- A generator set is lifted by four shackles, and this part gives each its hold in the skid's side rail. 1,200 are needed a year.
- The rail is a channel that opens outward: 320 mm high, 100 mm deep, of 4.76 mm sheet, with inside bend radii of 6 mm. Lips 35 mm high close part of its open side.
- The part sits inside, across the channel, and is never taken out.
- The shackle needs a 38 mm hole and is fitted by hand from outside, between the lips.
- Each shackle carries 5 kN with a full fuel tank. The sling passes outside the upper lip, so it pulls outward as well as up.
- In the doorways that the set must pass, 75 mm is free beyond the lips' outer faces on each side.
- Indoors at -10 to 35 °C, with dripping pipes overhead.

A flat plate across the channel takes the shackle's pull straight into web and flanges, so I cut it by laser from 9.53 mm S235 and weld it in. No bending is needed.

It is 309.5 mm high, and the space between the flanges is 310.5 mm. Its corners are cut off by 10 mm to clear the 6 mm bends. Between the lips it widens until it is flush with their outer faces, with 1 mm free at each lip's edge. Its edges behind the lips stand 0.5 mm back from them. A plate that filled the channel would have no play between the flanges, nor between web and lips, and a rail folded slightly tight wouldn't take it. The welds bridge these gaps.

The 38 mm hole is centred 60.2 mm from the web's inner face, toward the open side, where a hand can fit the shackle and the sling leans out less. That leaves 16 mm of metal outside the hole. Even if the whole 5 kN pulled straight outward, this strip, bent across the hole, would see (5,000 x 38 / 8) / (9.53 x 16² / 6) = 58 MPa, which leaves plenty for a snatched lift. The plate is powder coated with the rail.

The part in FreeCAD (millimetres):

```python
"""Lifting rib. The set hangs from a spreader by four shackles, 5 kN on each with a full tank."""

import FreeCAD as App
import Part
from FreeCAD import Vector

SKID_W = 1100
SKID_H = 320
RAIL_T, RAIL_FLANGE, RAIL_LIP = 4.76, 100, 35
RIB_PLAY = 0.5  # at each flange and behind the lips, for a rail folded slightly tight
WEB_Y = SKID_W / 2 - RAIL_FLANGE
LIFT_T = 9.53
LIFT_EYE = (515, 165)
LIFT_EYE_D = 38


def rail_rib(thickness):
    """Origin on the floor, under the back of the rail's web; y points to the channel's open side."""
    snipe, foot, lip = 10, RAIL_T + RIB_PLAY, RAIL_FLANGE - RAIL_T - RIB_PLAY
    low = [(RAIL_T, foot + snipe), (RAIL_T + snipe, foot), (lip - snipe, foot), (lip, foot + snipe), (lip, RAIL_LIP + 1), (RAIL_FLANGE, RAIL_LIP + 1)]
    corners = low + [(y, SKID_H - z) for y, z in reversed(low)]
    points = [Vector(-thickness / 2, y, z) for y, z in corners]
    outline = Part.makePolygon(points + points[:1])
    return Part.Face(outline).extrude(Vector(thickness, 0, 0))


rib = rail_rib(LIFT_T)
eye = Part.makeCylinder(LIFT_EYE_D / 2, LIFT_T + 2, Vector(-LIFT_T / 2 - 1, LIFT_EYE[0] - WEB_Y, LIFT_EYE[1]), Vector(1, 0, 0))

result = rib.cut(eye)
Part.show(result)
```
